A blue line of light runs round the head of a robot's tower, between the housing and the cap. Design the band that glows. Origin: deck axis, y to the rear, in mm.

- Height: z 776, on the head plate, to z 781, under the cap.
- Cap: its rim stands on the band, 2.5 wide. Its outer edge runs 1.2 outside the corners (−93.5, 84.5), (60, 74.5), (56, 128), (48.5, 153), (−93.5, 153); the front bows through (8, 72.4).
- Light board inside: LEDs fire sideways from its edges at y 83, x −82 and x 41.
- Keep clear: screw heads, 7.6 across, at (±34, 145), (0, 145), (0, 107.5); cap posts, 9 across, at (−50, 132), (45, 132).
- At the top of its travel the arm's cover stands beside the band, with its back at y 69.4.
- Wiped with 70% ethanol.
- 200 a year.

Light enters at the inner edge and must come out at the outer one, so the band is a flat frame of blue PETG, 5 mm thick, which also bears alcohol. At 200 a year it is milled from sheet without a mould, and its inside corners are rounded for the cutter.

The outer edge follows the cap but stands 0.8 mm further out, so the lit edge shows all round. In front it is bowed like the cap and stays about 1 mm behind the passing arm.

The opening follows the light board. In front and on the left its edge lies 2 mm from the board, close to the LEDs. On the right it steps out to x 50 behind the board, which clears the cap's post by 0.5 mm. At the back a bay reaches y 149.5 to clear the screw heads. The frame is narrowest near that post, about 5 mm, still more than the cap's 2.5 mm rim needs. The rim is bonded to the band's upper face.

The model, in CadQuery:

```python
"""Light band. Here z 0 is its underside, which lies at z 776 in the brief; x and y are the brief's."""

import cadquery as cq

BAND_H = 5
CAP_FRONT = [(-93.5, 84.5), (8, 72.4), (60, 74.5)]
CAP_BACK = [(56, 128), (48.5, 153), (-93.5, 153)]
GROW = 2

# The outline of cap and band: one arc from corner to corner in front, the tower's facets behind.
band = (
    cq.Workplane("XY")
    .moveTo(*CAP_FRONT[0])
    .threePointArc(*CAP_FRONT[1:])
    .lineTo(*CAP_BACK[0])
    .lineTo(*CAP_BACK[1])
    .lineTo(*CAP_BACK[2])
    .close()
    .offset2D(GROW, "intersection")
    .extrude(BAND_H)
    .edges("|Z")
    .fillet(2 + GROW)
)

# The front left corner of the opening is rounder than the others.
front_left = cq.selectors.NearestToPointSelector((-38, 81, BAND_H / 2))
opening = (
    cq.Workplane("XY")
    .polyline([(-38, 81), (46, 81), (43, 122), (50, 126), (50, 140), (-84, 140), (-84, 99)])
    .close()
    .extrude(BAND_H)
    .edges(cq.selectors.StringSyntaxSelector("|Z") - front_left)
    .fillet(3)
    .edges(front_left)
    .fillet(5)
)

recess = (
    cq.Workplane("XY")
    .center(0, (130 + 149.5) / 2)
    .rect(2 * 39, 149.5 - 130)
    .extrude(BAND_H)
    .edges("|Z")
    .fillet(2)
)

result = band.cut(opening).cut(recess)
```
